- Links shank and foot of a small walking robot through two crossed hinges. One piece must fit either leg; four are made a year.
- Datum: the roll axis, fore and aft; x sideways, y back, z up, in mm. The pitch axis runs sideways at z = -42.
- Bearing flanges: one on each outer face, at y = ±20 on the roll axis and x = ±25 on the pitch axis. Each has a 10.45 pilot, 1.8 long, and three M2 screws 10.5 from its axis: one to each side, and one below the roll axis or above the pitch axis. At the front, a lever inside the wall is the nut for those screws.
- Shank: its lower edge is 15 above the roll axis in the middle. Two lugs on its rear wall must land flat on this part at 26° of roll.
- Foot: a floor 15 below the pitch axis must stop this part at 31° of pitch, either way.
- Pitch rod: pulls on a pin with a 4.5 seat, at y = -7.5, z = -23.5, in either side.
- Loads: 25 N of body weight, 215 N in the rod, 4.2 N m at the pitch stop.

Four bearing faces, square to each other and 50 and 40 mm apart, are the outside of a 50 × 40 × 2 mm tube. So the bracket is sawn from 6061-T6 tube and milled from its four sides. The two pilot bores of each axis are reamed in line.

Front and rear walls rise to a peak with 30° slopes; the shank's lugs land on those of the rear wall. The peak is rounded at 10.8 mm about the roll axis, 4.2 mm clear of the shank. Both walls end 20 mm above the pitch axis to leave room for the foot.

The side walls reach on down past the pitch axis, 29 mm wide. Below it each one widens to a toe and a heel, cut at 31° so that they meet the foot's floor flat.

The rod's pin presses on its seat with 215 / (4.5 × 2) = 24 MPa, so the 2 mm wall is enough. Pin holes in both side walls let the same piece serve either leg.

CAD program (FreeCAD, mm):

```python
"""Ankle bracket. Drawn about the ankle roll axis: peaked front and rear walls, and side walls that reach down to the pitch axis.

There each side wall widens to a toe and a heel, which stop ankle pitch on the foot's floor."""

import math
import FreeCAD as App
import Part
from FreeCAD import Vector

ANKLE = 42                       # ankle roll axis to ankle pitch axis
SOLE = 20                        # ankle pitch axis to the floor
RANGES = {"hip pitch": (-90, 20), "hip roll": (-25, 25), "hip yaw": (-30, 30), "knee": (0, 100),
          "ankle roll": (-25, 25), "ankle pitch": (-30, 30), "torso pitch": (-20, 20), "torso roll": (-20, 20)}
OVERRUN = 1                      # each leg joint with a push rod meets a metal stop this far past its range, 5 degrees or more short of a dead centre
M2 = 2
M2_CLEAR = 2.4
LEAD_IN = 0.3
ANKLE_PITCH_LINK = {"horn": "Short horn", "lever": 20, "angle": 112, "rod": 27.7, "ratio": 1.78}
PIN_SEAT = 4.5
FLANGE_R = 10.5
PILOT_D = 10.5
TUBE_W, TUBE_D, WALL = 50, 40, 2
HALF_W, HALF_D = TUBE_W / 2, TUBE_D / 2
VEE_ANGLE = 30
PEAK_R = 10.8
ANKLE_SKIRT = 20
ANKLE_EYE = 9
ANKLE_TOE = 17.5
SOLE_T = 2
PAD_T = 1
FOOT_BOTTOM = PAD_T + SOLE_T - SOLE
FOOT_FLOOR = FOOT_BOTTOM + WALL
X, Y, Z = Vector(1, 0, 0), Vector(0, 1, 0), Vector(0, 0, 1)


def polar(r, degrees):
    return r * math.cos(math.radians(degrees)), r * math.sin(math.radians(degrees))


def outline(origin, across, *points):
    """An upright polygon face, drawn in (across, z) from origin; a third number rounds that corner."""
    corners = [origin + across * p[0] + Z * p[1] for p in points]
    ends, arcs = [], []
    for i, (p, corner) in enumerate(zip(points, corners)):
        if len(p) == 3:
            r = p[2]
            u = (corners[i - 1] - corner).normalize()
            v = (corners[(i + 1) % len(corners)] - corner).normalize()
            half = u.getAngle(v) / 2
            reach = r / math.tan(half)
            middle = corner + (u + v).normalize() * (r / math.sin(half) - r)
            ends.append((corner + u * reach, corner + v * reach))
            arcs.append(Part.Arc(ends[-1][0], middle, ends[-1][1]).toShape())
        else:
            ends.append((corner, corner))
            arcs.append(None)
    edges = []
    for i, arc in enumerate(arcs):
        if arc:
            edges.append(arc)
        edges.append(Part.LineSegment(ends[i][1], ends[(i + 1) % len(ends)][0]).toShape())
    return Part.Face(Part.Wire(edges))


def both_sides(*points):
    """The right half of an outline, followed by its mirror image."""
    return [*points, *[(-p[0], *p[1:]) for p in reversed(points) if p[0]]]


def holes(points, out, d, depth, sink=0):
    """Cutters for holes from points on a face that looks along `out`, with a 90 degree sink of that diameter."""
    tools = []
    for p in points:
        tools.append(Part.makeCylinder(d / 2, depth, p, out * -1))
        if sink:
            tools.append(Part.makeCone(sink / 2, d / 2, (sink - d) / 2, p, out * -1))
    return tools


def seat(point, out, d, depth):
    """A reamed seat with its lead-in."""
    return holes([point], out, d, depth, d + 2 * LEAD_IN)


def flange_holes():
    return [(FLANGE_R, 0), (0, FLANGE_R), (0, -FLANGE_R)]


def on_wall(centre, out, along, points):
    """A hole pattern laid on a wall, its first number along `along`."""
    return [centre + along * a + out.cross(along) * b for a, b in points]


def flange_seat(centre, out, apex, d=M2):
    """Pilot bore and screw holes for a bearing flange, in a 2 mm wall."""
    return seat(centre, out, PILOT_D, WALL) + holes(on_wall(centre, out, apex, flange_holes()), out, d, WALL)


def ankle_pitch_land():
    """The edge of the bracket's side wall that lies on the foot's floor, with ankle pitch at its stop: its two ends, about the pitch axis."""
    lean = math.radians(RANGES["ankle pitch"][1] + OVERRUN)
    middle = FOOT_FLOOR / math.cos(lean)
    return [((-ANKLE_EYE - middle) / math.tan(lean), -ANKLE_EYE), (ANKLE_TOE, middle + ANKLE_TOE * math.tan(lean))]


peak = PEAK_R / math.cos(math.radians(VEE_ANGLE))
shoulder, skirt, bottom = peak - HALF_W * math.tan(math.radians(VEE_ANGLE)), ANKLE_SKIRT - ANKLE, -ANKLE - ANKLE_EYE
pin = Vector(0, *polar(ANKLE_PITCH_LINK["lever"], ANKLE_PITCH_LINK["angle"])) - Z * ANKLE

front = outline(Vector(0, -HALF_D, 0), X,
                (-HALF_W, bottom), (HALF_W, bottom), (HALF_W, shoulder), (0, peak, PEAK_R), (-HALF_W, shoulder))
side = outline(Vector(-HALF_W, 0, 0), Y,
               *both_sides(*[(y, z - ANKLE) for y, z in ankle_pitch_land()], (ANKLE_TOE, -ANKLE - 3), (14.5, 2 - ANKLE, 3.2), (14.5, skirt, 3.2),
                           (HALF_D, skirt), (HALF_D, peak)))
bracket = front.extrude(Y * TUBE_D).common(side.extrude(X * TUBE_W))
bracket = bracket.cut(Part.makeBox(TUBE_W - 2 * WALL, TUBE_D - 2 * WALL, peak - bottom,
                                   Vector(WALL - HALF_W, WALL - HALF_D, bottom)))

cutters = flange_seat(Vector(0, -HALF_D, 0), Y * -1, Z * -1, M2_CLEAR)
cutters += flange_seat(Vector(0, HALF_D, 0), Y, Z * -1)
for i in (-1, 1):
    cutters += flange_seat(Vector(i * HALF_W, 0, -ANKLE), X * i, Z)
    cutters += holes([pin + X * (i * HALF_W)], X * i, PIN_SEAT, WALL)
for cutter in cutters:
    bracket = bracket.cut(cutter)

result = bracket
Part.show(result)
```
